A greased ball joint in a wiper linkage needs a seal against water and grit. The ball is 12 mm across, on an 8 mm neck that rises from a flat collar 17.5 mm wide. The plastic socket over the ball ends in a skirt 15.8 mm in diameter, 5.7 mm above the collar (6.4 mm on one joint of the four), and tilts by up to 8° either way. The seal has to go on over the ball before the socket does, stay there by itself, and hardly resist the joint's movement. There are four joints in a unit: 200,000 seals a year.

A soft ring squeezed between collar and skirt seals without any lip or clip. Closed-cell NBR foam resists grease, doesn't soak up water and gives easily. As a plain ring it can be cut from sheet with a steel-rule die.

It is 8 mm high in a 5.7 mm gap, so it is squeezed by 29 %. Tilting 8° opens the gap at the skirt's edge by 7.9 × tan 8° = 1.1 mm, to 6.8 mm, or 7.5 mm on the wider joint, and the foam still touches all round.

The 9 mm bore stretches by a third to pass the ball, then closes round the neck, where the ball keeps it from coming off. The outside is 22 mm, wider than both collar and skirt, which leaves a 6.5 mm rim that is strong enough to pull on.

The model, in CadQuery:

```python
"""Boot. A greased ring of closed-cell NBR foam, drawn as cut. It is pulled over a ball onto the neck, where the ball holds it down, before the link goes on"""

import cadquery as cq

BOOT_D = 22
BOOT_BORE = 9
BOOT_HIGH = 8

result = cq.Workplane("XY").circle(BOOT_D / 2).circle(BOOT_BORE / 2).extrude(BOOT_HIGH)
```
